A classroom robot car drives and turns on the spot on tables and printed mats; this part gives it grip. Datum: its own middle plane on the axis, z outward, mm.

- The axle runs 21.5 above the floor.
- Hub: a flange of radius 17.5, 1.2 thick, at z = 0. Its rim, radius 13.25, runs out to z = 8; inward it ends at −4.1, followed by teeth of radius 13 to −7.3.
- Lugs 3.4 wide stand on the rim against both sides of the flange, twelve a side, to z = ±4.1: at 15°, 45°… outside, at 0°, 30°… inside. They reach radius 17.4 at the flange and fall to 15.6 at their ends.
- The chassis begins at z = −11.1.
- 44 N at worst, and 0.03 N·m either way.
- Schools change it by hand, without glue.
- 10,000 a year.

To go on without glue, the tyre must grip by its own stretch. Natural rubber does this and holds well on smooth tables. It is pressed between two tread halves, parted on the centre line, round a core that forms the hollow; the finished tyre is peeled off the core.

The seat is moulded 0.4 mm under the flange's radius, a stretch of 2.3%. Beads at both sides close round the hub's ends. Six ribs a side key into the gaps between the lugs, so the tyre can't creep round under torque.

It is 43 mm across and 19 mm wide, which leaves 1.6 mm to the chassis. The crown falls 0.4 mm toward the shoulders, so the middle touches first and turning on the spot scrubs less. Eighteen wavy grooves, 2.6 mm wide and 1.7 mm deep, cross the tread. A 1 mm rib bridges each one 0.3 mm below the crown.

CAD program (CadQuery, mm):

```python
"""Tyre."""

import cadquery as cq

TYRE_R, TYRE_W = 21.5, 19
CROWN_DROP, SHOULDER_W, SIDE_R, SIDE_DROP, MOUTH_R = 0.4, 2.6, 19.3, 0.5, 15.2
GROOVES, GROOVE_W, GROOVE_R, WAVE = 18, 2.6, 19.8, 1.1
BRIDGE_W, BRIDGE_R = 1, 21.2
CASING_R, BEAD_Z, KEYS, KEY_W = 16.6, 6.2, 6, 4.2  # the hollow, and the ribs between the hub's lugs
STRETCH = 0.4  # beads and seat are moulded so much under the hub's radius
HUB_R = 17.5
RIM_R = 13.25
HUB_FACE = 8
FLANGE_T = 1.2
LUGS = 12

half, flange = TYRE_W / 2, FLANGE_T / 2
shoulder, side_wall = (TYRE_R - CROWN_DROP, half - SHOULDER_W), (SIDE_R, half - SIDE_DROP)

# The side arcs run on tangent from the crown
crown = cq.Edge.makeThreePointArc(
    cq.Vector(shoulder[0], -shoulder[1], 0), cq.Vector(TYRE_R, 0, 0), cq.Vector(shoulder[0], shoulder[1], 0)
)
side_arc = cq.Edge.makeTangentArc(crown.endPoint(), crown.tangentAt(1), cq.Vector(side_wall[0], side_wall[1], 0))
side_mid = side_arc.positionAt(0.5)

inside = [
    (MOUTH_R, half),
    (RIM_R - STRETCH, HUB_FACE),
    (RIM_R - STRETCH, BEAD_Z),
    (CASING_R, BEAD_Z),
    (HUB_R - STRETCH, flange + 0.2),
]
tyre = (
    cq.Workplane("XZ")
    .moveTo(side_wall[0], -side_wall[1])
    .threePointArc((side_mid.x, -side_mid.y), (shoulder[0], -shoulder[1]))
    .threePointArc((TYRE_R, 0), shoulder)
    .threePointArc((side_mid.x, side_mid.y), side_wall)
    .polyline(inside + [(r, -z) for r, z in reversed(inside)], includeCurrent=True)
    .close()
    .revolve(360, (0, 0, 0), (0, 1, 0))
)
tyre = tyre.edges("%CIRCLE").filter(lambda e: abs(e.radius() - MOUTH_R) < 0.01).fillet(1)

# Wavy cross grooves, each bridged on the centre line
y, end = GROOVE_W / 2, half + 0.5
groove = (
    cq.Workplane(cq.Plane(origin=(-GROOVE_R + 1, 0, 0), xDir=(0, 0, 1), normal=(-1, 0, 0)))
    .moveTo(-end, y - WAVE / 4)
    .threePointArc((-half / 2, y + WAVE), (0, y))
    .threePointArc((half / 2, y - WAVE), (end, y + WAVE / 4))
    .lineTo(end, -y + WAVE / 4)
    .threePointArc((half / 2, -y - WAVE), (0, -y))
    .threePointArc((-half / 2, -y + WAVE), (-end, -y - WAVE / 4))
    .close()
    .extrude(TYRE_R - GROOVE_R + 2)
    .cut(cq.Workplane("XY").circle(GROOVE_R).extrude(TYRE_W, both=True))
    .cut(cq.Workplane("XY").circle(BRIDGE_R).extrude(BRIDGE_W / 2, both=True))
)
for i in range(GROOVES):
    tyre = tyre.cut(groove.rotate((0, 0, 0), (0, 0, 1), (i + 0.5) * 360 / GROOVES))

# Ribs that key into the gaps between the hub's lugs
key_l = HUB_R - RIM_R - 1
for side in (1, -1):
    ribs = (
        cq.Workplane("XY")
        .workplane(offset=side * (flange + 0.2))
        .polarArray(RIM_R + 1.5 + key_l / 2, 0 if side > 0 else 180 / LUGS, 360, KEYS)
        .rect(key_l, KEY_W)
        .extrude(side * (BEAD_Z - flange))
    )
    tyre = tyre.union(ribs)

result = tyre
```
